Something has to keep an aluminium piston from scraping its cylinder bore; that is this part's only job. The bore is 50 mm, honed and anodised. The seat on the piston is 46.85 mm in diameter and 8 mm wide, between shoulders of 49.2 mm. The piston comes in two halves that close over the seat from both ends.

Total play between piston and bore, across the diameter, should be 0.15 mm, so that this part takes the side load before the rod jams in its bush, whose middle is 58 mm away with the rod fully out and 158 mm with it in. Side loads are small, because the machine guides its own load. The piston runs at up to 0.8 m/s with a little grease, in damp air and at up to 80 °C. We assemble 30,000 cylinders a year, with one in each.

Acetal slides well on an anodised bore with little grease and takes up little water. A ring this simple is injection-moulded.

- It is 49.9 mm outside and 46.9 mm inside. That gives 0.1 mm of play in the bore and 0.05 mm on the seat, 0.15 mm together. It stands proud of the 49.2 mm shoulders, so the metal stays off the bore.
- At 7.8 mm it has 0.2 mm of end play in its seat and is never pinched when the halves are clamped.
- A 1.5 mm gap lets it grow along its length instead of jamming in the bore. Its mean circumference is 152 mm; from 20 to 80 °C that grows by about 152 x 0.00011 x 60 = 1.0 mm, and the rest is for water.

The halves close from both ends, so the band needs no stretching at assembly.

CAD program (OpenSCAD, mm):

```openscad
// Guide band.

$fn = 192;

BAND_D = 49.9;
BAND_BORE = 46.9;
BAND_W = 7.8;
BAND_GAP = 1.5;

eps = 0.01;

module band() {
    difference() {
        cylinder(d = BAND_D, h = BAND_W, center = true);
        cylinder(d = BAND_BORE, h = BAND_W + 2 * eps, center = true);
        translate([0, -BAND_GAP / 2, -BAND_W / 2 - eps])
            cube([BAND_D, BAND_GAP, BAND_W + 2 * eps]);
    }
}

band();
```
